Design the wheel for a small swivelling line block. It turns a 3 mm braided plastic line by up to 90° on the line's way to a robot's head.

The line comes in along the block's swivel axis, 20 mm beside the centre of the wheel's pin. The wheel runs on one 608 bearing (8 × 22 × 7 mm), centred in a fork slot 10.6 mm wide, with a 1.6 mm washer at each side of the inner ring. A fixed keeper pin has its nearest face 24 mm from the wheel's centre. A slack line must not slip through between wheel and pin.

The line pulls up to 336 N, which makes 475 N on the bearing, and runs at about 0.3 m/s. The block can swing while the line is slack, so the line may come back at a slant. Needed: 40 a year, indoors.

The line's path fixes the pitch radius at 20 mm. That bends the line at 13 times its diameter, which is tight and will cost some line life.

The rim goes out to 23 mm radius, 1 mm from the keeper pin, so a 3 mm line cannot pass. The groove is 4.5 mm deep. Its root has a 1.5 mm radius that fits the line, and each flank leans out by 33°, so a slanting line slides back in.

The wheel is 9 mm wide and leaves 0.8 mm to each side of the slot. The groove's mouth takes 7.5 mm of that width.

The bearing's seat is 21.99 mm, a light press. A 1 mm lip with a 19.5 mm opening stops the outer ring and centres the bearing in the width. Between seat and groove, 7.5 mm of metal remains, ample for 475 N.

It is turned from 6061-T6 bar. Groove and seat are cut in one chucking, so the groove runs true.

The model, in CadQuery:

```python
"""Small sheave."""

import math
import cadquery as cq

LINE_D = 3
SHEAVE_BEARING = (8, 22, 7)
SHEAVE_PRESS = 0.01
SMALL_R = 20
SHEAVE_RIM, SHEAVE_W, GROOVE_ANGLE = 3, 9, 33


def groove(pitch_r):
    """The flanks and round root of a sheave's groove, as (r, z): the rim and root on +z, and the bottom."""
    a, r = math.radians(GROOVE_ANGLE), LINE_D / 2
    root = (pitch_r - r * math.sin(a), r * math.cos(a))
    rim = (pitch_r + SHEAVE_RIM, root[1] + (pitch_r + SHEAVE_RIM - root[0]) * math.tan(a))
    return rim, root, (pitch_r - r, 0)


pitch_r = SMALL_R
sizes = SHEAVE_BEARING

h, seat, R, floor = SHEAVE_W / 2, (sizes[1] - SHEAVE_PRESS) / 2, pitch_r + SHEAVE_RIM, -sizes[2] / 2
rim, root, bottom = groove(pitch_r)

result = (
    cq.Workplane("XZ")
    .moveTo(seat + 0.5, h)
    .lineTo(R, h)
    .lineTo(*rim)
    .lineTo(*root)
    .threePointArc(bottom, (root[0], -root[1]))
    .lineTo(rim[0], -rim[1])
    .lineTo(R, -h)
    .lineTo(seat - 1.25, -h)
    .lineTo(seat - 1.25, floor)
    .lineTo(seat, floor)
    .lineTo(seat, h - 0.5)
    .close()
    .revolve(360, (0, 0, 0), (0, 1, 0))
)
```
